- A ring that ends the outward stroke of an air piston quietly; two share each stop.
- It sits in a metal cover's recess: 12 mm diameter, 2.5 deep, with an undercut 13 mm across and 1.3 wide at the floor. It must stay there without glue.
- A flat brass flange, 14.5 mm outside, strikes it. Contact must begin 1.5 mm in front of the cover's face.
- A 7.92 mm rod slides through without touching.
- Energy 0.05 J per ring, plus 140 N of air force still pushing; peak force to stay near 400 N.
- Compressed air, traces of grease, −20 to 70 °C.
- 6,000 a year.

The ring has to be springy, tough and able to snap into an undercut, which suits moulded TPU. The tool parts under the lip.

It is 4 mm long, with 2.5 in the recess and 1.5 proud. An 11.9 mm outside and 8.6 mm bore leave 53 mm² under load and 0.34 mm round the rod. At an assumed 40 MPa the stiffness is 53 × 40 / 4 = 530 N/mm. Absorbing 0.05 J plus the air's push takes about 0.8 mm and 410 N, so the flange stops well short of the cover. The modulus needs testing, mainly in the cold, and so does the inward bulge at full squash, which may use up the gap round the rod.

The 12.9 mm lip is 1.2 wide, 0.1 under its groove, and has a 0.5 mm chamfer so that it can be pressed in by hand.

The part in CadQuery (millimetres):

```python
"""Bumper. z = 0 is the face that the brass flange strikes; its lip snaps into the metal cover."""

import cadquery as cq

COVER_LEAD = 0.5
RECESS_D, RECESS_L, CATCH_D, CATCH_W = 12, 2.5, 13, 1.3  # holds the bumper
BUMPER_BORE, BUMPER_PROUD, BUMPER_PLAY = 8.6, 1.5, 0.1

bumper = (
    cq.Workplane("XY")
    .circle((RECESS_D - BUMPER_PLAY) / 2)
    .extrude(BUMPER_PROUD + RECESS_L)
)
lip = (
    cq.Workplane("XY", origin=(0, 0, BUMPER_PROUD + RECESS_L))
    .circle((CATCH_D - BUMPER_PLAY) / 2)
    .extrude(-(CATCH_W - BUMPER_PLAY))
    .faces(">Z")
    .edges()
    .chamfer(COVER_LEAD)
)

result = bumper.union(lip).faces(">Z").workplane(origin=(0, 0, 0)).hole(BUMPER_BORE)
```
